The cutting deck of our mower hangs on two links that swing about one cross shaft, and a lever on the same shaft lifts them. Please design the shaft. It works outdoors in wet grass, unlubricated.

Positions run along the shaft from the mower's centreline, left positive. Two plastic brackets carry it in plain bores of 8.2 mm. Each bracket has two walls, about 4 mm thick, at 101.8 to 105.8 and at 131.2 to 135.2, on both sides. Between the brackets sit the links' hubs, at -101 to -72, 7 to 22 and 60.5 to 101, and the lever's hub at 26 to 56. All are plastic, 18.4 mm outside, and must turn as one with the shaft. They are pushed on from the ends.

The lever brings in 108 N and 4.1 N m, and about half the torque leaves toward each side. Allow five times that when the deck drops back after a bump. Swing is 33°. One per mower, 5,000 a year.

Plastic hubs have to take torque from the shaft, and a key or cross pin would load them at one spot. A hexagon spreads it over the hubs' whole length and comes ready as drawn bar, so only the ends need turning. Stainless 303 resists the wet and cuts freely.

The hexagon is 10 mm across flats, which leaves over 3 mm of wall in an 18.4 mm hub. As a beam over 208 mm with 108 N at 41 mm off centre, it sees at most 4.7 N m, or about 45 MPa at its corners. Five times that is 225 MPa, which drawn bar bears.

The hexagon runs from -101.5 to 101.5, and journals of 8 mm continue to 134 on both sides. The shoulders stand 0.3 mm from the brackets, so the brackets keep the shaft in place without clips. Each end of the hexagon has a chamfer that leads the hubs on.

CAD program (CadQuery, mm):

```python
"""Hinge shaft."""

import math
import cadquery as cq

HEX = 10

HEX_END, JOURNAL_END = 101.5, 134

journals = cq.Workplane("XY").cylinder(2 * JOURNAL_END, 4).faces("|Z").edges().chamfer(0.5)
hex_ends = cq.Workplane("XY").cylinder(2 * HEX_END, 5.8).faces("|Z").edges().chamfer(1)

shaft = (
    cq.Workplane("XY")
    .workplane(offset=-HEX_END)
    .polygon(6, HEX / math.cos(math.pi / 6))
    .extrude(2 * HEX_END)
    .intersect(hex_ends)
    .union(journals)
)

result = shaft
```
